Design the front support of the tail tube inside a drone's body. It must hold the tube, set its rotation and stop it lengthwise.

Datum: x forward, y left, z up. The support's rear face is at x -330.
- Body skin there, inside: half width 113.0 at z 150, top at z 265.8, bottom at z 32.5, with full, rounded quarters. It tapers toward the rear.
- Tail tube: 22 mm outside, 20 inside, axis at y 0, z 187, front end at x -320. A slot in its top, 4 mm wide, runs 10 mm back from that end.
- Bonded collars, 38 mm across, sit on the tube against both faces of the support.
- Stringers, 3 mm thick, run along both flanks at z 150, from the skin to y ±101.4.

The tail pushes 40 N up or down at x -730, and a second support stands at x -470, so yours takes 75 N. Yearly need: 60.

A flat ring with a bar across does this job, so I laser-cut it from 3 mm birch plywood. The ring follows the skin with a thin glue line and is 13 to 15 mm wide. Its outline is drawn for the smaller, rear face, so the square-cut edge fits the tapering body.

The bar is 38 mm high, to back the collars fully. With 75 N in its middle over a span of about 200 mm it sees 3.8 N m. At the tube's hole that makes 6.5 MPa, which is low for birch plywood.

The hole is 22.2 mm. A tooth 3.9 mm wide reaches down into it from the top and enters the tube's slot. Its sides set the rotation, and the slot's end stops on its rear face at x -330.

Open notches, 3.2 mm high, take the stringers. They leave only about 1.6 mm of ring inside them, so the piece is fragile there until the stringers are glued in.

The model, in build123d:

```python
"""Tail former."""

import math
from build123d import *

BOND = 0.18  # epoxy line under a skin
SEAM = 0.09  # each half of a skin stops this far short of its parting
PLAY = 0.2  # on the width of a slot or socket
PLY = 3
DRAFT = 2
SIDES = (1, -1)  # left, right
POD_MID, POD_TOP, POD_BELLY, POD_HALF, POD_FULLNESS = 150, 268, 17, 128, 2.6
NOSE_X, NOSE_LENGTH, NOSE_FULLNESS = 510, 275, 1.8
STERN_X, STERN_LENGTH, STERN_FULLNESS, STERN_CROWN = -554, 330, 1.4, 3.6
POD_WALL = 1.25
TAIL_FORMERS_X, TUBE_COLLAR_D = (-330, -470), 38
RING = 17
STRINGER_WIDTH = 12
STERN_BOND = 0.5
TAIL_Z = 187
TAIL_TUBE_D = 22
TAIL_KEY = (4, 10)  # a slot in the top of each end of the tube


def tand(angle):
    return math.tan(math.radians(angle))


def frame_plane(x):
    """Across the aircraft: a sketch reads (y, z) and grows forward."""
    return Plane.YZ.offset(x)


def window(x0, x1, y0, y1, radius=0, mode=Mode.SUBTRACT):
    """A rectangle between two pairs of coordinates, cut from the sketch in hand."""
    with Locations(((x0 + x1) / 2, (y0 + y1) / 2)):
        if radius:
            RectangleRounded(abs(x1 - x0), abs(y1 - y0), radius, mode=mode)
        else:
            Rectangle(abs(x1 - x0), abs(y1 - y0), mode=mode)


def holes(diameter, *places, mode=Mode.SUBTRACT):
    """Circles, cut from the sketch in hand."""
    with Locations(*places):
        Circle(diameter / 2, mode=mode)


def closed(*edges):
    """Edges that follow each other, joined to a loop by straight lines."""
    links = [Edge.make_line(a @ 1, b @ 0) for a, b in zip(edges, edges[1:] + edges[:1]) if (a @ 1 - b @ 0).length > 1e-6]
    return Wire([*edges, *links])


def pod_sizes(x, inset=0.0):
    """Half width, height over the parting and depth under it, at x and inset under the outer skin."""
    nose = max(x - NOSE_X + NOSE_LENGTH, 0) / (NOSE_LENGTH - inset)
    stern = max(STERN_X + STERN_LENGTH - x, 0) / (STERN_LENGTH - inset)
    side = math.sqrt(1 - nose**NOSE_FULLNESS - stern**STERN_FULLNESS)
    crown = math.sqrt(1 - nose**NOSE_FULLNESS - stern**STERN_CROWN)
    return (POD_HALF - inset) * side, (POD_TOP - POD_MID - inset) * crown, (POD_MID - POD_BELLY - inset) * side


def pod_arc(x, side, inset=0.0):
    """The pod's outline at x, over (1) or under (-1) the parting, from left to right."""
    half, up, down = pod_sizes(x, inset)
    high = up if side > 0 else down
    pull = (8 * 2 ** (-1 / POD_FULLNESS) - 4) / 3
    quarter = Edge.make_bezier((x, half, 0), (x, half - pull * high * tand(DRAFT), pull * high), (x, pull * half, high), (x, 0, high))
    left = [quarter.position_at(k / 6, PositionMode.PARAMETER) for k in range(7)]
    points = [Vector(x, way * p.Y, POD_MID + side * (p.Z + SEAM)) for way, run in ((1, left), (-1, left[-2::-1])) for p in run]
    ends = [Vector(0, -tand(DRAFT), way * side) * (pull * high / 2) for way in SIDES]
    return Edge.make_spline(points, ends, parameters=list(range(13)), scale=False)


def pod_frame(x, inset=POD_WALL + BOND):
    """The sketch of a frame that stands on station x, at its smaller face."""
    station = x + PLY if x > 0 else x
    return frame_plane(station).to_local_coords(Face(closed(pod_arc(station, 1, inset), pod_arc(station, -1, inset).reversed())))


def half_beam(x, inset):
    """Half the distance between the stringers' edges at the parting; their bond line widens toward the stern."""
    return pod_sizes(x, inset)[0] - STERN_BOND * max(1 - (x - STERN_X) / STERN_LENGTH, 0)


def stringer_notches(x):
    inner = half_beam(x, POD_WALL + STRINGER_WIDTH) - PLAY / 2
    for side in SIDES:
        window(side * inner, side * (POD_HALF + 1), POD_MID - (PLY + PLAY) / 2, POD_MID + (PLY + PLAY) / 2)


x = TAIL_FORMERS_X[0]
keyed = True

with BuildSketch() as light:
    add(pod_frame(x, RING + POD_WALL - 3))
    window(-POD_HALF, POD_HALF, TAIL_Z - TUBE_COLLAR_D / 2, TAIL_Z + TUBE_COLLAR_D / 2)
with BuildPart() as former:
    with BuildSketch(frame_plane(x)):
        add(pod_frame(x))
        add(light.sketch, mode=Mode.SUBTRACT)
        holes(TAIL_TUBE_D + PLAY, (0, TAIL_Z))
        if keyed:
            half = (TAIL_KEY[0] - PLAY / 2) / 2
            window(-half, half, TAIL_Z + TAIL_TUBE_D / 2 - 2.5, TAIL_Z + TAIL_TUBE_D / 2 + 1, mode=Mode.ADD)
        stringer_notches(x)
    extrude(amount=PLY, dir=(1, 0, 0))

result = former.part
```
